Static charge builds up on a steel roller tube whose end housing is plastic. One small part must connect the tube to the ball bearing inside that housing.

Depths run from the side frame's inner face:
- tube bore 47 mm;
- bearing outer ring 32 mm in diameter, at depth 15 to 24;
- the housing between them ends at depth 38. It has slots 1 mm wide along the ring and along the bore, both open at that end, and a window 1.3 mm long at depth 20, opening inward from the bore side.

Tube, housing and ring turn together, so there is no rubbing. Contact must last for years without adjustment, in dry, dusty air at 5 to 40 °C. The part has to stay in the housing while the tube is pushed over it. Nothing may reach within 10 mm of the axis. 18,000 a year.

A hairpin of 0.6 mm wire touches both surfaces with one piece. Its inner leg runs at a radius of 16.3, against the 16 mm ring. Its outer leg runs at 23.2, against the 23.5 mm bore. The bow joins them just past the housing's end, where there is free room.

Stainless spring wire keeps its pressure and grows no rust film at the contacts. The shape shown is the fitted one; the wire is bent with its legs spread wider, so that tube and ring squeeze it.

Both legs reach up to depth 20, which gives 4 mm of contact along the ring. There the outer leg turns inward on a 1.2 mm radius into a short hook. The hook drops into the window, and once the tube is on it can't climb out. All bends lie in one plane, so a simple wire bender makes it.

The model, in build123d:

```python
"""Antistatic spring; z is 0 at the side frame's inner face and negative into the roller, whose axis is z."""

from build123d import *

TUBE_D = 50
TUBE_WALL = 1.5
TUBE_BORE = TUBE_D - 2 * TUBE_WALL
LEFT_GAP = 10  # from the side frame's inner face to the tube
BEARING_D = 32
BEARING_Z = -24  # the shoulder under the outer ring
SPIGOT_L = 28
HOUSING_END = -LEFT_GAP - SPIGOT_L
WIRE_D = 0.6
WIRE_IN, WIRE_OUT = (BEARING_D + WIRE_D) / 2, (TUBE_BORE - WIRE_D) / 2  # radii of its legs
WIRE_TOP, WIRE_BOW = BEARING_Z + 4, HOUSING_END - 0.5  # where its legs end and begin
HOOK_R, HOOK_L = 1.2, 1.2  # the tube keeps the hook down in its window

with BuildPart() as spring:
    with BuildLine(Plane.XZ) as path:
        Line((WIRE_IN, WIRE_TOP), (WIRE_IN, WIRE_BOW))
        TangentArc((WIRE_IN, WIRE_BOW), (WIRE_OUT, WIRE_BOW), tangent=(0, -1))
        FilletPolyline((WIRE_OUT, WIRE_BOW), (WIRE_OUT, WIRE_TOP), (WIRE_OUT - HOOK_R - HOOK_L, WIRE_TOP), radius=HOOK_R)
    with BuildSketch(Plane((WIRE_IN, 0, WIRE_TOP))):
        Circle(WIRE_D / 2)
    sweep(path=path.wire())

result = spring.part
```
